We need the piece that bolts a polishing head to a robot wrist. Every gram counts against the arm.

Wrist side, ISO 9409-1-80-6-M8: 50 mm h7 register, six M8 bolts on an 80 mm circle, 8 mm pin at 40 mm radius, bolts 30 degrees off the pin.

Head side, from the flange's underside (z = 0): a 5 mm plate, then the head's body, both bored 28 mm. Four M4 screws at 18 mm radius, 45 degrees off the pin's line, pass down into the body; nothing may stand above the wrist face there. A 3 mm dowel, 23 mm from the axis toward the pin, rises 3.5 mm. A 13 mm cable plug, 4.5 mm off axis toward the pin, rises to z = 4.5 and must not work loose.

Loads: 50 N of thrust, and 200 N on a connector 97.6 mm off axis. Wet shop, 400 a year.

Two registers must run true to each other, so this is a turned part in 6061-T6, with holes and pockets milled and the whole anodised.

The disc is 103 mm across and 6.5 thick. Below it a 27.96 mm pilot, 6.5 long, passes the 5 mm plate and enters the body by 1.5 mm, centring all three. The pilot is bored 24 mm to z = 4.7. That makes room for the plug and leaves a roof 0.2 mm above it, so the plug can't back out. The roof is 1.8 mm thick.

The wrist register is a ring with a 46 mm recess, which lets the M4 countersunk heads lie flush inside it. Five pockets, 22 mm across and 4.5 deep, sit between the bolts and save about 23 g. The sixth place stays solid for the pin, pressed in 5 mm deep.

CAD program (build123d, mm):

```python
"""Robot flange."""

import math
from build123d import *

EDGE = 0.4  # broken edges and lead-ins
SLIP = 0.04  # comes off a pilot's diameter
SNUG = 0.02  # play of the locating dowels
PRESS = 0.02  # interference of the 8 mm pin
CLEAR = {2: 2.2, 2.5: 2.9, 3: 3.4, 4: 4.5, 8: 9}  # clearance holes
SINK = {3: 6.72, 4: 8.96}  # ISO 10642 heads
PILOT_D = 28
BODY_SCREW_R = 18
BODY_SCREW_ANGLES = range(45, 360, 90)
DOWEL_D = 3
DOWEL_X = -23
DOWEL_HOLE = 4.2
FLANGE_D, FLANGE_T, SPIGOT_D, FLANGE_SPIGOT_H = 103, 6.5, 50, 4.5
BOLT_CIRCLE, BOLT_ANGLES = 80, range(30, 360, 60)
PIN_D = 8
PIN_DEPTH = 5
FLANGE_RECESS_D, PILOT_H, PILOT_BORE, PILOT_BORE_TOP = 46, 6.5, 24, 4.7
POCKET_D, POCKET_R, POCKET_DEPTH, POCKET_ANGLES = 22, 38, 4.5, range(-120, 180, 60)  # between the bolts, to spare the arm
BOTTOM, TOP = (Align.CENTER, Align.CENTER, Align.MIN), (Align.CENTER, Align.CENTER, Align.MAX)


def polar(radius, angle):
    return radius * math.cos(math.radians(angle)), radius * math.sin(math.radians(angle))


def circle_of(radius, angles, *z):
    return [(*polar(radius, angle), *z) for angle in angles]


def half_section(points):
    """The face to revolve about Z. A point is radius and height, and a third number rounds that corner."""
    with BuildSketch(Plane.XZ) as section:
        with BuildLine():
            Polyline([p[:2] for p in points], close=True)
        make_face()
        for r, z, size in (p for p in points if len(p) == 3):
            fillet(section.vertices().sort_by_distance((r, z, 0))[0], size)
    return section.sketch


def flange_outside():
    pilot, rim, spigot, top = (PILOT_D - SLIP) / 2, FLANGE_D / 2, (SPIGOT_D - 0.01) / 2, FLANGE_T + FLANGE_SPIGOT_H  # spigot h7
    return [(pilot - EDGE, -PILOT_H), (pilot, EDGE - PILOT_H), (pilot, 0), (rim - EDGE, 0), (rim, EDGE), (rim, FLANGE_T - EDGE),
            (rim - EDGE, FLANGE_T), (spigot, FLANGE_T), (spigot, top - 0.8), (spigot - 0.8, top)]


with BuildPart() as flange:
    revolve(half_section([(0, -PILOT_H), *flange_outside(), (0, FLANGE_T + FLANGE_SPIGOT_H)]), Axis.Z)
    with Locations((0, 0, FLANGE_T)):
        Cylinder(FLANGE_RECESS_D / 2, FLANGE_SPIGOT_H, align=BOTTOM, mode=Mode.SUBTRACT)
    with Locations((0, 0, PILOT_BORE_TOP)):
        Cylinder(PILOT_BORE / 2, PILOT_H + PILOT_BORE_TOP, align=TOP, mode=Mode.SUBTRACT)
    with Locations(circle_of(POCKET_R, POCKET_ANGLES, FLANGE_T)):
        Hole(POCKET_D / 2, POCKET_DEPTH)
    with Locations(circle_of(BOLT_CIRCLE / 2, BOLT_ANGLES, FLANGE_T)):
        CounterSinkHole(CLEAR[8] / 2, CLEAR[8] / 2 + 0.3, counter_sink_angle=90)
    with Locations((-BOLT_CIRCLE / 2, 0, FLANGE_T)):
        CounterSinkHole((PIN_D - PRESS) / 2, PIN_D / 2 + 0.3, PIN_DEPTH, 90)
    with Locations(circle_of(BODY_SCREW_R, BODY_SCREW_ANGLES, FLANGE_T)):
        CounterSinkHole(CLEAR[4] / 2, SINK[4] / 2, counter_sink_angle=90)
    with Locations((DOWEL_X, 0, 0)):
        Cylinder((DOWEL_D + SNUG) / 2, DOWEL_HOLE, align=BOTTOM, mode=Mode.SUBTRACT)

result = flange.part
```
